Please shape the round ear of our exhibition robot, which is 92 mm across. It goes on the end of a 10 mm square bar that has an M5 thread, 16 mm deep, in its centre. Take that end face as datum and measure outward.

Level with the datum lies the outer face of a toothed wheel round the bar; its teeth, between 35 and 40 mm from the axis, should stay visible from the front and from behind. The ear's outside shows a black acrylic disc, 77 mm across and 3 mm thick, with a metal boss on it, 32 mm across and 6 mm high, bored for M5. The disc's edge should be guarded from knocks. Everything must stay within 36 mm of the datum. Indoors, two a year.

A painted PA12 print suits a round show piece made in twos, and needs no mould.

The back is only 64 mm across where it meets the wheel, then flares to 92 mm over 10 mm, so the teeth stand free in the gap. The front has a recess 78 mm across and 7 mm deep. The 3 mm disc sinks into it, and the rim stands 4 mm proud to take the knocks.

One M5 screw through a 5.5 mm bore clamps boss, disc and ear to the bar. The ear is 17 mm thick and solid under the boss, so the clamping force runs straight through to the bar's end. Boss included, the stack is 26 mm, and an M5 x 35 screw then has 9 mm in the thread. Solid nylon makes each ear weigh about 110 g, which I accept for a plain shape.

CAD program (FreeCAD, mm):

```python
"""Ear."""

import FreeCAD as App
import Part
from FreeCAD import Vector

CLEAR = {2: 2.4, 2.5: 2.9, 3: 3.4, 4: 4.5, 5: 5.5, 6: 6.6, 8: 9}  # screw clearance holes, ISO 273
LEAD_IN = 0.5
EAR_D = 92

r, bore = EAR_D / 2, CLEAR[5] / 2

# Half section (radius, z) of a turned piece, its square outer corners chamfered
corners = [
    (bore, LEAD_IN),
    (bore + LEAD_IN, 0),
    (r - 14, 0),
    (r, 10),
    (r, 22),
    (r - 2, 24),
    (r - 7 + LEAD_IN, 24),
    (r - 7, 24 - LEAD_IN),
    (r - 7, 17),
    (bore + LEAD_IN, 17),
    (bore, 17 - LEAD_IN),
]
points = [Vector(x, 0, z) for x, z in corners]
profile = Part.Face(Part.makePolygon(points + points[:1]))

result = profile.revolve(Vector(0, 0, 0), Vector(0, 0, 1), 360)
Part.show(result)
```
